The foot joins a robot arm to its deck and houses the arm's supply socket. Heights are above the deck, in mm.

- Deck: four M8 bolts on a 132 circle. Two 8 mm pins on that circle, opposite each other and midway between bolts, stand 6 proud.
- Arm: a spigot of 103.9 diameter hangs down 11 from a shoulder at height 24. It has eight radial M4 threads 5.8 below the shoulder, and a hole for a 4 mm radial dowel between two of them.
- The arm is 114 across at the shoulder. A rubber band 10.2 wide and 1.3 thick hides the screw heads and may stand 0.5 proud.
- A socket with an M16 x 1 thread, 4 long, enters from below on the axis. Its leads need a coil 50 across inside.
- Load: 150 Nm tilting, and 150 Nm about the axis.
- 25 a year.

Everything but the holes is round about one axis, so the foot is turned from 6061.

The flange is 149 mm across and 12 mm thick. M8 heads, 13 mm wide, sit 2.5 mm clear of the 114 mm neck. One pin has a round hole, the other a slot 2 mm longer than wide, so the foot drops on even if the pins' spacing is slightly off.

Above, a 104 mm socket takes the spigot with 0.1 mm of play. The wall round it is 4.2 mm, enough for sunk M4 heads. Twisting loads each screw with 150 / (8 x 0.052) = 360 N, and a reamed dowel hole fixes the zero. A seat 0.8 mm deep takes the rubber band.

Below the socket a 94 mm chamber holds the coiled leads. Its floor is 4 mm thick, just the length of the M16 x 1 thread.

The model, in build123d:

```python
"""Arm foot."""

import math
from types import SimpleNamespace as Sizes
from build123d import *

LEAD = 0.5  # lead-in chamfer
EDGE = 0.3  # broken edge
SLIP = 0.04  # play of a pilot, on diameter
PIN_SLOT = 2  # the second of two dowels stands in a slot that is so much longer than wide
DRILL_POINT = 0.3  # of the drill's diameter
PITCH = {2: 0.4, 2.5: 0.45, 3: 0.5, 4: 0.7, 5: 0.8, 6: 1, 8: 1.25, 10: 1.5, 12: 1.75, 16: 2}
CLEAR = {2: 2.4, 2.5: 2.9, 3: 3.4, 4: 4.5, 5: 5.5, 6: 6.6, 8: 9}
SUNK_HEAD = 2.24  # ISO 10642, of the thread's diameter
BEARINGS = {  # bore, outside, width, outside of the inner ring
    "6805": (25, 37, 7, 28.8), "6803": (17, 26, 5, 19.9), "6703": (17, 23, 4, 19), "6701": (12, 18, 4, 14), "626": (6, 19, 6, 10.2)}
SHOULDER_HEIGHT = 89.15
SHOULDER_OFFSET = 135.85
SEAM_GAP = 0.8  # between a housing's mouth and the piece that it turns
BAND = 0.8
HEAD_SINK = 0.1  # of a coupling screw under the rubber band's seat
GEAR_SETBACK = 5
GEAR_PROUD = 0.5
SEAT_LIP = 1.5
END_TURNS = 2
WAVE = 1.5  # working height of a bearing's wave washer
SPACER = Sizes(m=3, length=18, flats=5.5, stud=5, depth=7, short=8)
BOARD = Sizes(thick=1.6, hole=3.2, notch=7, notch_depth=7)


def joint_sizes(**given):
    """A joint's sizes, with the heights of its stack worked out from the output up."""
    j = Sizes(**given)
    j.journal, j.seat, j.bearing_width, j.ring = (v / k for v, k in zip(BEARINGS[j.bearing], (2, 2, 1, 2)))
    j.inner, j.band, j.lip = j.r - j.wall, j.spigot - LEAD, j.seat - 2
    j.mouth = SEAM_GAP - j.out
    j.gear_low = GEAR_SETBACK - j.out
    j.gear_top = j.gear_low + j.gear_length
    j.output_face = j.gear_low - GEAR_PROUD
    j.recess = j.output_face - j.flange_web
    j.flange_hub = j.output_face + j.race_width / 2 - 1
    j.cam_top = j.gear_top - 1
    j.shoulder = j.gear_top + j.plate
    j.web_top = j.shoulder + j.web
    j.front_bearing = j.gear_top + SEAT_LIP
    j.stator_low = j.front_bearing + j.bearing_width + 1
    j.stator_top = j.stator_low + j.stator_length
    j.roof = j.stator_top + END_TURNS
    j.back = j.roof + j.bearing_width + WAVE + SEAT_LIP
    j.board_z = j.back + SPACER.length
    j.boss_z = j.board_z + BOARD.thick + SPACER.short
    return j


LARGE = joint_sizes(
    name="Large", r=59, neck=57, out=65.15, port=SHOULDER_OFFSET - 65.15, top=72, fall=8, seam=35, slant=23, crown=10, post=48,
    wall=3.5, lid_wall=2.5, socket=52, spigot=11, spigot_wall=7, coupling_z=-5.8, dowel=(4, 10), coupling=(4, 10, 8),  # thread, length, count
    gear=55, gear_length=36, race=42, race_width=18, cup=31.5, cam=12, pilot=12,  # size 25
    gear_screws=(4, 45, 9), gear_circle=50, gear_phase=0, flange_screws=(5, 14, 8), flange_circle=36, flange_web=6,
    plate=4, web=9, pot=46, stator=42.5, stator_bore=26, stator_length=26, lead_r=34, bearing="6805",
    shaft=14, shaft_bore=9.5, cam_seat=12, tail=11, tube=8.5, tube_bore=7.5, tube_bearing="6703", star=20, star_root=15,
    board=53, board_flat=40, board_bore=8.5,
    rated=105, peak=150, amps=9)  # 1.4 Nm x 100 x 0.75; the gear bears 108 on average and 157 at starts
BASE_SOCKET = Sizes(m=16, pitch=1, d=22, length=14, hole=30, coil=25)  # under the foot
FOOT = Sizes(r=74.5, rim=12, floor=4, circle=66, m=8, pin=8, pin_depth=6, height=SHOULDER_HEIGHT - LARGE.out)


def outline(points, plane=Plane.XY):
    """A closed sketch through (u, v), (u, v, chamfer) or (u, v, 0, radius)."""
    corners, rounds = [], []
    for before, here, after in zip([points[-1], *points[:-1]], points, [*points[1:], points[0]]):
        at = Vector(here[:2])
        if len(here) == 3 and here[2]:
            corners += [at + (Vector(other[:2]) - at).normalized() * here[2] for other in (before, after)]
        else:
            corners.append(at)
            rounds += [(at, here[3])] if len(here) == 4 else []
    if sum(a.cross(b).Z for a, b in zip(corners, corners[1:] + corners[:1])) < 0:
        corners.reverse()
    with BuildSketch(plane) as sketch:
        Polygon(*[(c.X, c.Y) for c in corners], align=None)
        for at, radius in rounds:
            fillet(sketch.vertices().sort_by_distance(at)[0], radius)
    return sketch.sketch


def half_section(*points):
    """Half a section about z, as (radius, z)."""
    return outline(points, Plane.XZ)


def pin_slot(d, spot, plane):
    """For a dowel whose fellow lies toward y from it."""
    with BuildSketch(plane) as sketch:
        with Locations(spot):
            SlotOverall(d + PIN_SLOT, d, rotation=90)
    return sketch.sketch


def sin(angle):
    return math.sin(math.radians(angle))


def cos(angle):
    return math.cos(math.radians(angle))


def polar(r, angle):
    return r * cos(angle), r * sin(angle)


def circle(r, count, phase=0):
    return [polar(r, phase + k * 360 / count) for k in range(count)]


DOWN = Rot(180, 0, 0)
RIGHT = Rot(0, 90, 0)


def above(spots, z):
    return [Pos(x, y, z) for x, y in spots]


def radial(r, z, count):
    return [Rot(0, 0, (k + 0.5) * 360 / count) * Pos(r, 0, z) * RIGHT for k in range(count)]


def hole(body, mouths, wall, **callout):
    """Cuts a hole whose wall is (radius, z) at each mouth, and enters it in the piece's hole table."""
    if not hasattr(body, "holes"):
        body.holes, body.blank = [], body.part
    body.holes += [Sizes(at=mouth.position, along=-mouth.z_axis.direction, **callout) for mouth in mouths]
    with BuildPart(mode=Mode.PRIVATE) as cutter:
        revolve(half_section((0, 0), *wall), Axis.Z)
    with Locations(*mouths):
        add(cutter.part, mode=Mode.SUBTRACT)


def hole_end(d, depth, blind):
    return [(d / 2, -depth), (0, -depth - blind * DRILL_POINT * d)]


def drill(body, mouths, d, depth, blind=False):
    hole(body, mouths, [(d / 2, 0), *hole_end(d, depth, blind)], kind="drill", d=d, depth=depth, blind=blind)


def ream(body, mouths, d, depth, blind=False):
    pilot, deep = round((d - 0.2) * 20) / 20, depth + blind
    end = [(d / 2, -depth), (pilot / 2, -depth), *hole_end(pilot, deep, True)] if blind else hole_end(d, depth, False)
    hole(body, mouths, [(d / 2, 0), *end], kind="ream", d=pilot, depth=deep, blind=blind, size=d, length=depth)


def tap(body, mouths, m, depth, blind=True, pitch=None):
    pitch = pitch or PITCH[m]
    core, deep = round((m - pitch) * 20 + 0.01) / 20, depth + blind * 3 * pitch
    end = [(m / 2, -depth), (core / 2, -depth), *hole_end(core, deep, True)] if blind else hole_end(m, depth, False)
    hole(body, mouths, [(m / 2, 0), *end], kind="tap", d=core, depth=deep, blind=blind, size=m, length=depth, pitch=pitch)


def countersink(body, mouths, m, depth, under=EDGE):
    """Takes an ISO 10642 head, so far under the face."""
    d, wide = CLEAR[m], SUNK_HEAD * m + 2 * under
    wall = [(wide / 2, 0), (d / 2, (d - wide) / 2), *hole_end(d, depth, False)]
    hole(body, mouths, wall, kind="countersink", d=d, depth=depth, blind=False, size=wide)


def finished(body):
    """The piece, with its hole table and its shape before drilling."""
    piece = body.part
    piece.holes, piece.blank = getattr(body, "holes", []), getattr(body, "blank", None)
    return piece


def coupling_mouths(j, face):
    """The ring of radial screws round a socket, under its rubber band."""
    return [face * mouth for mouth in radial(j.neck - BAND, j.coupling_z, j.coupling[2])]


def dowel_mouth(j, face, r):
    """Between two of those screws a radial dowel fixes the joint's zero."""
    count = j.coupling[2]
    return face * Rot(0, 0, count // 4 * 360 / count) * Pos(r, 0, j.coupling_z) * RIGHT


def drill_socket(body, j, face):
    countersink(body, coupling_mouths(j, face), j.coupling[0], j.neck - j.socket, HEAD_SINK)
    ream(body, [dowel_mouth(j, face, j.neck - BAND)], j.dowel[0], j.neck - j.socket)


def socket_rim(j, z):
    """Half section of a socket's rim, from the outside in."""
    return [(j.neck, z - j.band, EDGE), (j.neck - BAND, z - j.band), (j.neck - BAND, z), (j.socket, z, LEAD)]


def foot_section():
    f, j = FOOT, LARGE
    floor, room = f.height - j.spigot - EDGE, j.socket - 5
    return half_section((0, 0), (f.r, 0, LEAD), (f.r, f.rim, 1), (j.neck, f.rim), *socket_rim(j, f.height), (j.socket, floor),
                        (room, floor), (room, f.floor), (0, f.floor))


f, j = FOOT, LARGE
round_pin, second_pin = circle(f.circle, 2, 90)
with BuildPart() as body:
    revolve(foot_section(), Axis.Z)
    extrude(pin_slot(f.pin + SLIP, second_pin, Plane.XY), f.pin_depth + 1, mode=Mode.SUBTRACT)
    drill(body, above(circle(f.circle, 4, 45), f.rim), f.m + 0.5, f.rim)
    ream(body, above([round_pin], f.rim), f.pin + SLIP, f.rim)
    tap(body, [DOWN], BASE_SOCKET.m, f.floor, blind=False, pitch=BASE_SOCKET.pitch)
    drill_socket(body, j, Pos(0, 0, f.height))

result = finished(body)
```
